This is the lower half of a servo motor's terminal box, IP65. Datum: middle of its underside; x across, y rearward, z up, in mm. Below, over a 1 mm sealed gap, is the motor's flat top, with M3 threads at (±17, -13) and (±14.5, 17.5) and lead grommets with 14 mm rims at (-5, -20.5) and (7, 30). Above, over another 1 mm gap, sits a 54 × 86 hood with 3 mm side walls, held by M4 screws at (±23, ±39) in corner pockets of 8.2 × 9.5 mm with 2.2 mm walls. A 1.6 mm circuit board lies at z = 9, with M3 screws at (±19, -25.5) and (-8, 30) and rests at (±17.5, 1.5). It ends at y = 4.5, but for a tongue from x = -14 to -2 that reaches the rear screw; live pins reach down to z = 7.4 and need 4 mm to metal fasteners. The supply's earth core, with an M4 ring lug, arrives from the rear and must be bonded to motor and hood. 3,000 a year.

Earth has to pass through this part, and it carries many small posts, so it is a pressure die-casting in A380, drilled and tapped afterwards.

The tray is 54 × 86 mm and 6 mm high with a 2.5 mm floor. Round feet below and pads above, each 1 mm high, set both sealed gaps. Left bare, they bond the base to motor and hood. The M3 screws are countersunk into the floor, which keeps them more than 4 mm from the live pins.

A lip 2.6 mm high runs 3.3 mm inside the edge. It centres the hood's 3 mm walls with 0.3 mm of play and steps in round the corner screws, which therefore lie outside the seal.

Three round bosses and two front blocks carry the board at 9 mm. The earth boss rises to 13 mm, above the board, so the lug is easy to reach; its M4 hole is blind. Two 15 mm windows clear the grommets. Sides have 2 degrees of draft.

The part in CadQuery (millimetres):

```python
"""Box base."""

from math import radians, tan
import cadquery as cq

TAP_DRILL = {3: 2.5, 4: 3.3, 6: 5, 16: 14.5, 20: 18.5}
PITCH = {3: 0.5, 4: 0.7, 6: 1, 16: 1.5, 20: 1.5}
CLEAR = {3: 3.4, 4: 4.5}
BOX_W = 54
BOX_L = 86
BOX_R = 4
BOX_DRAFT = 2
GASKET_GAP = 1
HOOD_GASKET = (0.1, 3.2)  # its outer and inner edge from the box's side
LIP, LIP_H = (3.3, 4.6), 2.6  # likewise the base's lip, which locates that gasket and pilots the hood
BASE_H, BASE_FLOOR = 6, 2.5
STOP_D = 7
FOOT_D = 6
POCKET_W, POCKET_L, POCKET_R = 8.2, 9.5, 3.4
HOOD_SCREWS = [(a * (BOX_W / 2 - BOX_R), b * (BOX_L / 2 - BOX_R)) for a in (-1, 1) for b in (-1, 1)]
LEAD_HOLE, ENCODER_HOLE = (-5, -20.5), (7, 30)
WINDOW_D = 15
BASE_FRONT_SCREWS, BASE_REAR_SCREWS = [(-17, -13), (17, -13)], [(-14.5, 17.5), (14.5, 17.5)]
BASE_SCREWS = BASE_FRONT_SCREWS + BASE_REAR_SCREWS
BASE_SINK = 6.8
EARTH = (7, 10)
EARTH_H = 13
EARTH_TAP = 8.5
BOARD_H = 9
BOARD_SCREWS = [(-19, -25.5), (19, -25.5), (-8, 30)]
BOARD_POSTS = [(-17.5, 1.5), (17.5, 1.5)]


def bosses(plane, places, d, height, draft=2.5):
    """Drafted round bosses, or cored holes, d across at their free end."""
    boss = cq.Solid.makeCone(d / 2 + height * tan(radians(draft)), d / 2, height)
    return cq.Workplane(plane).pushPoints(places).eachpoint(lambda loc: boss.moved(loc), True)


def facing_rear(z):
    return cq.Plane(origin=(0, 0, z), xDir=(1, 0, 0), normal=(0, 0, 1))


def facing_front(z):
    return cq.Plane(origin=(0, 0, z), xDir=(1, 0, 0), normal=(0, 0, -1))


def room_corners(wall):
    """The inside of the box in plan, a wall in from its sides and from the four screw pockets: x, y and corner radius."""
    w, l = BOX_W / 2 - wall, BOX_L / 2 - wall
    quarter = [(w, l - POCKET_L, 1.5), (w - POCKET_W, l - POCKET_L, POCKET_R + min(wall, HOOD_GASKET[1])), (w - POCKET_W, l, 1.5)]
    half = quarter + [(-x, y, r) for x, y, r in reversed(quarter)]
    return half + [(-x, -y, r) for x, y, r in half]


def box_room(wall):
    corners = room_corners(wall)
    points = [(x, y) for x, y, _ in corners]
    room = cq.Sketch().polygon(points + points[:1])
    for x, y, radius in corners:
        room = room.reset().vertices(cq.selectors.NearestToPointSelector((x, y, 0))).fillet(radius)
    return room.reset()


def drafted_room(wall, start, end):
    """That outline from one height to another, narrowing by 3 degrees."""
    plane = facing_rear(start) if end > start else facing_front(start)
    return cq.Workplane(plane).placeSketch(box_room(wall)).extrude(abs(end - start), taper=3)


def box_base_casting():
    floor = facing_rear(BASE_FLOOR)
    outline = cq.Sketch().rect(BOX_W, BOX_L).vertices().fillet(BOX_R).reset()
    rest = (
        cq.Workplane(floor)
        .center(*BOARD_SCREWS[1])
        .polyline([(4.4, 3.5), (-3.5, 3.5), (-3.5, -7), (0.5, -4.6), (4.4, -3.7)])
        .close()
        .extrude(BOARD_H - BASE_FLOOR, taper=3)
    )
    return (
        cq.Workplane("XY")
        .placeSketch(outline)
        .extrude(BASE_H, taper=BOX_DRAFT)
        .union(drafted_room(LIP[0], BASE_H, BASE_H + LIP_H))
        .cut(drafted_room(LIP[1], BASE_H + LIP_H, BASE_FLOOR))
        .edges(cq.selectors.BoxSelector((-BOX_W, -BOX_L, BASE_FLOOR - 0.1), (BOX_W, BOX_L, BASE_FLOOR + 0.1)))
        .fillet(0.8)
        .union(bosses(facing_rear(BASE_H), HOOD_SCREWS, STOP_D, GASKET_GAP, draft=5))
        .union(bosses(facing_front(0), [(x, -y) for x, y in BASE_SCREWS], FOOT_D, GASKET_GAP, draft=5))
        .union(bosses(floor, BOARD_SCREWS[2:], 6.5, BOARD_H - BASE_FLOOR))
        .union(bosses(floor, BOARD_POSTS, 3.5, BOARD_H - BASE_FLOOR))
        .union(bosses(floor, [EARTH], 8, EARTH_H - BASE_FLOOR, draft=2))
        .union(rest)
        .union(rest.mirror("YZ"))
        .cut(bosses(facing_front(BASE_H), [(x, -y) for x, y in (LEAD_HOLE, ENCODER_HOLE)], WINDOW_D, BASE_H, draft=3))
    )


result = (
    box_base_casting()
    .copyWorkplane(cq.Workplane("XY", origin=(0, 0, BASE_FLOOR)))
    .pushPoints(BASE_SCREWS)
    .cskHole(CLEAR[3], BASE_SINK, 90, BASE_FLOOR + GASKET_GAP)
    .copyWorkplane(cq.Workplane("XY", origin=(0, 0, BASE_H + GASKET_GAP)))
    .pushPoints(HOOD_SCREWS)
    .hole(4, BASE_H + GASKET_GAP)
    .copyWorkplane(cq.Workplane("XY", origin=(0, 0, BOARD_H)))
    .pushPoints(BOARD_SCREWS)
    .hole(3, BOARD_H)
    .copyWorkplane(cq.Workplane("XY", origin=(0, 0, EARTH_H)))
    .pushPoints([EARTH])
    .cboreHole(TAP_DRILL[4], 4, EARTH_TAP, EARTH_TAP + 2 * PITCH[4])
)
```
